A TO-247 transistor on a control board has to shed up to 5 W into an aluminium front panel. Design the piece that joins them. Datum: the panel's back is y = 0, the board's top is z = 0, and x = 0 is the transistor's centre line.

- Board: M3 screws from below at x ±15, y 15. The board's edge is at x -20.
- Transistor: held by an M3 screw at (0, 15). Its insulating pad is 21 mm wide, and its legs go down to the board from y 34.7. The board has a 7.5 mm hole under the screw.
- Panel: M3 screws from the front at x ±8.25, z 55.9.
- All five screws are driven from the far side, so their threads belong in this piece.
- Closed case, room at up to 40 °C.
- 300 a year, without press tools.

An L of 2 mm 5052 aluminium does it: laser cut, folded once, then tumbled. This alloy conducts well and bends at an inside radius of one thickness, 2 mm, without cracking.

The upright is 63.4 mm high and lies flat against the panel. Heat then needs to travel only about 19 mm along the foot, through 40 x 2 mm of metal: 1.7 K/W. If it touches only near the upper screws, the path is 75 mm and about 7 K/W, or 35 K at 5 W.

The width of 40 mm ends level with the board's edge and leaves metal outside the nuts at x ±15. Those nuts also clear the 21 mm pad. The foot stops at y 31, so the transistor's legs pass 3.7 mm beyond it.

All five holes are 4.2 mm, for pressed-in M3 nuts. The transistor's nut is pressed in from below and sits in the board's hole.

The model, in build123d:

```python
"""Heat bracket."""

from build123d import *

SHEET, BEND_R = 1.2, 1
CLINCH = {3: (4.2, 6.3, 1.5), 4: (5.4, 7.9, 2)}  # clinch nuts: hole, body, height
BRACKET_X, BRACKET_PITCH, BRACKET_Z = 32, 16.5, 75.5
BOARD_T, BOARD_Z = 1.6, 18
BOARD_TOP = BOARD_Z + BOARD_T
BRACKET_W, BRACKET_T, BRACKET_R, BRACKET_TOP, BRACKET_FOOT, FOOT_PITCH = 40, 2, 2, 83, 31, 30
FET_AT = (BRACKET_X, 15)


def folded(points, t=SHEET, r=BEND_R):
    """Section of bent sheet along the corners of its middle line."""
    with BuildSketch() as section:
        with BuildLine():
            FilletPolyline(*points, radius=r + t / 2)
        trace(line_width=t)
    return section.sketch


mid = BRACKET_T / 2
with BuildPart() as bracket:
    with BuildSketch(Plane.YZ):
        add(folded([(mid, BRACKET_TOP - BOARD_TOP), (mid, mid), (BRACKET_FOOT, mid)], BRACKET_T, BRACKET_R))
    extrude(amount=BRACKET_W / 2, both=True)
    with Locations(Plane.XZ * Pos(0, BRACKET_Z - BOARD_TOP)), GridLocations(BRACKET_PITCH, 0, 2, 1):
        Hole(CLINCH[3][0] / 2, BRACKET_T)
    with Locations((0, FET_AT[1], BRACKET_T)), GridLocations(FOOT_PITCH / 2, 0, 3, 1):
        Hole(CLINCH[3][0] / 2, BRACKET_T)

result = bracket.part
```
